- Clamping lever of a pneumatic clamp. Datum: the rod pin, 8 mm, near one end.
- The rod ends in a flat tongue 10.9 wide, whose corners sweep 11.4 about the pin. The rod's shoulder, 18 across, lies 16 behind the pin.
- A second 8 mm pin, 23 from the first, joins the arm to two links whose inner faces are 22.1 apart.
- The work is pressed at 61 from the rod pin, on the arm's flat underside.
- Worst loads: 1,963 N at the rod pin, 3,151 N at the links and 1,188 N at the work.
- It turns 90° on the rod, from nearly in line to just past square.
- Chips, coolant mist, grease at the pins.
- 3,000 a year, at low cost.

The links leave 22.1 mm between them, so 22 mm square C45 bar fits as bought, and its flat side serves as the clamping face. It is sawn, milled, reamed and nickel plated. The length is 86, which carries the tip 14 past the clamping point.

A slot 11 wide forks the tail round the tongue. It ends 13 past the rod pin, 1.6 beyond the sweep of the tongue's corners. That root is the weakest section: 1,963 × 13 N mm on two 5.5 mm cheeks gives 29 MPa. Strength would allow a slimmer arm, but shaping the bar would cost another operation.

The tail runs 11 behind the pin. Square corners there would sweep 15.6, almost touching the rod's shoulder at 16. Bevels of 1.5 bring that down to 14.5. Small chamfers at the slot's mouth guide the tongue in.

CAD program (build123d, mm):

```python
"""Arm. Pin A, the rod pin, is the y axis; pin B holds the links, and +x points at the tip."""

from build123d import *

LEAD_IN = 0.5
EDGE_BREAK = 0.3
ARM_W = 22
ARM_L = 86
ARM_TAIL = 11
ARM_EDGE_R = 0.8
TAIL_BEVEL = 1.5
ARM_PINS = 23  # pin A to pin B
FORK_W = 11
FORK_DEPTH = 24
PIN_HOLE = 8


def rims(piece, d, *places, axis=Axis.Z):
    """The round edges of diameter d at these places along the axis."""
    round_edges = piece.edges().filter_by(GeomType.CIRCLE)
    return [e for e in round_edges if abs(2 * e.radius - d) < 0.001 and any(abs(e.arc_center.dot(axis.direction) - p) < 0.001 for p in places)]


with BuildPart() as arm:
    with BuildSketch(Plane.YZ.offset(-ARM_TAIL)):
        RectangleRounded(ARM_W, ARM_W, ARM_EDGE_R)
    extrude(amount=ARM_L)
    chamfer(arm.faces().filter_by(Axis.X).edges(), LEAD_IN)
    with BuildSketch(Plane.XZ), Locations((-ARM_TAIL, 0)), GridLocations(0, ARM_W, 1, 2):
        RegularPolygon(TAIL_BEVEL, 4)
    extrude(amount=ARM_W / 2, both=True, mode=Mode.SUBTRACT)
    with Locations((FORK_DEPTH / 2 - ARM_TAIL, 0, 0)):
        Box(FORK_DEPTH, FORK_W, ARM_W, mode=Mode.SUBTRACT)
    with BuildSketch():
        mouth = FORK_W / 2 + LEAD_IN
        Polygon((-ARM_TAIL, mouth), (-ARM_TAIL, -mouth), (mouth - ARM_TAIL, 0), align=None)
    extrude(amount=ARM_W / 2, both=True, mode=Mode.SUBTRACT)
    with Locations(Plane.XZ), Locations((0, 0), (ARM_PINS, 0)):
        Hole(PIN_HOLE / 2)
    chamfer(rims(arm, PIN_HOLE, -ARM_W / 2, ARM_W / 2, axis=Axis.Y), EDGE_BREAK)

result = arm.part
```
